In a toy's gearbox this gear turns the drive from the motor's horizontal shaft to upright pins. It spins freely on a fixed 2 mm steel pin between a lower seat, taken as zero height, and a stop 6.3 mm above; a 10-tooth pinion of module 0.5, shifted by 0.4, drives it at 3:1 from an axis 7.575 mm up, with its end 5.2 mm from the pin's axis. It must in turn drive a 32-tooth spur gear of the same module at 3.2:1, on a pin 10.7 mm away, with teeth from 0.6 to 2.8 mm up; the motor stalls at 2.5 mN m, the gear turns at about 3,000 rpm in grease, and 100,000 a year are wanted.

Two gears on one pin can be one moulding: a crown of 30 teeth above and a pinion of 10 below. That saves a joint and keeps them in line. Acetal runs well on steel, so the 2.1 mm bore is its own bearing.

The pinion is 3 mm long and covers the spur gear's teeth. Its profile is shifted by 0.4 of the module, which suits the 10.7 mm between the pins. At stall it carries 3 x 2.5 = 7.5 mN m, or 3 N on a tooth. Above it a disc 1.2 mm thick and 17 mm across passes 0.2 mm over the spur gear when the crown is down on its seat, where the driving pinion's thrust keeps it.

The crown teeth stand on the disc from 7.4 to 8.4 mm radius. Their flanks change along that width, because each radius must roll with the driving pinion. A hub 1.8 mm high ends 0.3 mm below the upper stop when the gear rests on its seat. The gate sits on the hub's end, clear of all teeth, and must be trimmed flush.

CAD program (build123d, mm):

```python
"""Crown gear; z = 0 is its lower end, and its crown teeth are drawn for that end 0.1 above the lower seat."""

import math
from build123d import *

RUNNING_D = 2.1
MODULE = 0.5
AXLE_MODULE = 0.7
SHIFT, ADDENDUM, BACKLASH = 0.4, 1.1, 0.05  # all pinions are shifted, and the wheels' teeth are long
STEP_TEETH = 10
CROWN_TEETH = 30
TURRET_TEETH = 8
CROWN_GAP, AXLE_GAP = (module * (teeth / 2 + 1.35 + SHIFT / 2) for teeth, module in ((STEP_TEETH, MODULE), (TURRET_TEETH, AXLE_MODULE)))  # from a pinion's axis to the roots of its crown
CROWN_Z = 35.2
CROWN_ROOT_Z = 39.4
CROWN_HUB = 1.8


def tan(degrees):
    return math.tan(math.radians(degrees))


def half_section(profile):
    """The sketch of a turned piece, from (radius, height); a pair of points stands for an arc through the first to the second."""
    edges, last = [], profile[0]
    for step in [*profile[1:], profile[0]]:
        points = step if isinstance(step[0], tuple) else (step,)
        if points[-1] != last:
            edges.append(Edge.make_three_point_arc(last, *points) if len(points) == 2 else Edge.make_line(last, *points))
        last = points[-1]
    return Plane((0, 0, 0), (*polar(1, 37), 0), (*polar(1, -53), 0)) * Face(Wire(edges))


def spun(profile, plane=Plane.XY):
    return plane * Solid.revolve(half_section(profile), 360, Axis.Z)


def cut(*shapes):
    add(shapes, mode=Mode.SUBTRACT)


def tooth_angle(teeth, module, shift, radius):
    """Half the angle that an involute tooth spans at a radius, in radians."""
    pitch, involute = module * teeth / 2, lambda a: math.tan(a) - a
    base = pitch * math.cos(math.radians(20))
    return (math.pi / 2 + 2 * shift * tan(20)) / teeth - BACKLASH / (2 * pitch) + involute(math.radians(20)) - involute(math.acos(min(base / radius, 1)))


def gear(teeth, module, shift=0):
    """The sketch of a spur gear with a tooth on +x."""
    pitch = module * teeth / 2
    root, tip = pitch - module * (1.25 - shift), pitch + module * (1 + shift / 2 if shift else ADDENDUM)
    start = max(pitch * math.cos(math.radians(20)), root + 0.05)
    flank = [(r, math.degrees(tooth_angle(teeth, module, shift, r))) for r in (root, start, start + 0.4 * (tip - start), tip)]
    edges, step = [], 360 / teeth
    for k in range(teeth):
        rising, falling = ([polar(r, k * step + way * a) for r, a in flank] for way in (-1, 1))
        edges += [Edge.make_line(*rising[:2]), Edge.make_three_point_arc(*rising[1:]), Edge.make_line(rising[3], falling[3]), Edge.make_three_point_arc(*falling[:0:-1]), Edge.make_line(falling[1], falling[0]),
                  Edge.make_three_point_arc(falling[0], polar(root, (k + 0.5) * step), polar(root, (k + 1) * step - flank[0][1]))]
    return Face(Wire(edges))


def crown_radii(teeth, module):
    return [module * (teeth / 2 + more) for more in (-0.2, 0.8, 1.8)]


def crown_teeth(teeth, pinion, module, gap, root):
    """The teeth of a face gear for a pinion of so many teeth: at each radius the rack that rolls with it there."""
    sections, base, high = [], module * pinion / 2 * math.cos(math.radians(20)), 2 * module
    for radius in crown_radii(teeth, module):
        rolling = radius * pinion / teeth
        half = rolling * (math.pi / pinion - tooth_angle(pinion, module, SHIFT, rolling)) - BACKLASH
        at = lambda height: half + (gap - height - rolling) * math.tan(math.acos(base / rolling))
        foot = min(at(0), 0.44 * 2 * math.pi * radius / teeth)
        sections.append(Wire.make_polygon([(radius, way * wide, root + height) for way, wide, height in ((-1, foot, 0), (1, foot, 0), (1, at(high), high), (-1, at(high), high))]))
    tooth = Solid.make_loft(sections, ruled=True)
    return [tooth.rotate(Axis.Z, 360 * k / teeth) for k in range(teeth)]


def bore(d, length):
    """A shaft's hole from z = 0 up, with a lead-in at each end."""
    return spun([(0, 0), (d / 2 + 0.2, 0), (d / 2, 0.3), (d / 2, length - 0.3), (d / 2 + 0.2, length), (0, length)])


root, top, rim = CROWN_ROOT_Z - CROWN_Z, CROWN_ROOT_Z - CROWN_Z + CROWN_HUB, crown_radii(CROWN_TEETH, MODULE)[2] + 0.1
with BuildPart() as crown:
    extrude(gear(STEP_TEETH, MODULE, SHIFT), root - 1.2, (0, 0, 1))
    revolve(half_section([(0, root - 1.2), (rim, root - 1.2), (rim, root), (2.3, root), (2.2, top), (0, top)]), Axis.Z)
    add(crown_teeth(CROWN_TEETH, STEP_TEETH, MODULE, CROWN_GAP, root))
    cut(bore(RUNNING_D, top))

result = crown.part
```
